A scanning sensor on a steel shelf looks out through a wide slot in a vehicle's plastic front cover. Rain, twigs and fingers that enter the slot must not get any further.

Datum: the sensor's axis, on the top of the shelf.
1. The sensor is 58 mm square and 51 mm high. Its view forward and to both sides must stay free.
2. The slot is 590 mm wide, and spans heights of 3 to 55 mm.
3. The cover's inner face is 47 mm ahead of the axis out to 125 mm each side. It sweeps back to 25 mm ahead at 220 mm, and to about 23 mm behind at 295 mm.
4. A sealed box with screw heads begins 90 mm behind the axis.
5. The part stands on the steel shelf and carries no load beyond knocks on the cover. The shelf ends 277 mm to each side. Its front edge is folded down against the cover out to 116 mm each side; beyond that it stops 6 to 13 mm short of the cover's inner face.
6. It lives outdoors, in wet and mud.
7. 300 a year.

The slot needs a back and a top, and one bend gives both. I laser-cut a blank from 1.52 mm cold-rolled steel, fold it once at 90 degrees, weld it to the shelf and powder coat it. At 300 a year a laser blank needs no tool.

The back wall stands 62 mm high and its face is 1.5 mm behind the sensor's body, which keeps the pocket shallow. The roof's underside is at 60.5 mm: 9.5 mm above the sensor and 5.5 mm above the slot's upper edge, so it doesn't cut into the view.

At 608 mm the part is 18 mm wider than the slot. A part of 594 mm would span the slot too, but leave a gap of nearly 6 mm between wall and cover at each end, which lets rain and twigs past. So wall and roof run on until the wall's face is 1 mm clear of the cover. The roof's front edge follows the cover's plan, 1 to 2 mm behind its inner face. The cover goes on without scraping, and when someone pushes it in, it soon meets steel. Toward the ends the roof narrows until it runs out into the wall, as the cover sweeps back there. Over the last 11 mm it is shallower than the 8.5 mm that a 12 mm press brake die needs, so there it is tapped down by hand after the fold.

This part alone doesn't close the pocket. Just ahead of the wall's ends, where there is no shelf, a 12 mm finger fits through. Beyond the shelf's front fold, rain and twigs also drop between shelf and cover. I ask the shelf's designer to carry its edge along the same line as the roof's, from the front fold out to the wall's ends: 27 mm wider at each end, and 4 to 11 mm further forward. That stops twigs and fingers, but water still runs through 1 mm. So I ask the cover's designer for 3 mm closed-cell foam tape on the cover's inner face where these edges meet it, squeezed to 1 to 2 mm. The slot's lower edge, 3 mm above the shelf, also needs a notch down to the shelf near each end, so that the water runs out in front. Until shelf and cover have these changes, the pocket stays open at the floor, and water gets past the edges.

The part in OpenSCAD (millimetres):

```openscad
// Slot roof. Back wall and roof of the lidar slot; it also backs the front cover.
//
// The origin is the vehicle's: the sensor's axis is at x = 0, y = -570, the shelf's top at z = 378, and the front is toward -y.

$fn = 96;

THIN = 1.52;
BEND_R = 2;
TUBE = 40;
WALL = 3;
TUB_X = 293;
PANEL_X = TUB_X + TUBE;
FASCIA_PLAN = [[125, -620], [220, -598], [331, -527]];
FASCIA_Y = FASCIA_PLAN[0][1];
SLOT_X = 295;
SHELF_Z = 378;
SLOT_BACK = -538;
SLOT_ROOF = 440;
eps = 0.01;

function arc(centre, r, from, to) =
    let (n = $fn / 4)
    [for (i = [0:n]) let (a = from + (to - from) * i / n) centre + r * [cos(a), sin(a)]];

// Section of the folded sheet: up the back wall, round the bend and forward along the roof
module folded(t, r) {
    bend = [SLOT_BACK - t - r, SLOT_ROOF - t - r];
    polygon(concat(
        [[SLOT_BACK, SHELF_Z]],
        arc(bend, r + t, 0, 90),
        [[FASCIA_Y, SLOT_ROOF], [FASCIA_Y, SLOT_ROOF - t]],
        arc(bend, r, 90, 0),
        [[SLOT_BACK - t, SHELF_Z]]
    ));
}

// Wall and roof run on past the slot, until the wall's face is 1 clear of the cover
half = concat(
    [[SLOT_X + 9, SLOT_BACK + eps], [SLOT_X + 9, SLOT_BACK - 1.55]],
    [for (i = [1, 0]) FASCIA_PLAN[i] + [0, WALL + 2]]
);

module plan() {
    polygon(concat(half, [for (i = [len(half) - 1:-1:0]) [-half[i][0], half[i][1]]]));
}

intersection() {
    rotate([90, 0, 90])
        linear_extrude(2 * PANEL_X, center = true)
            folded(THIN, BEND_R);
    linear_extrude(SLOT_ROOF + eps)
        plan();
}
```
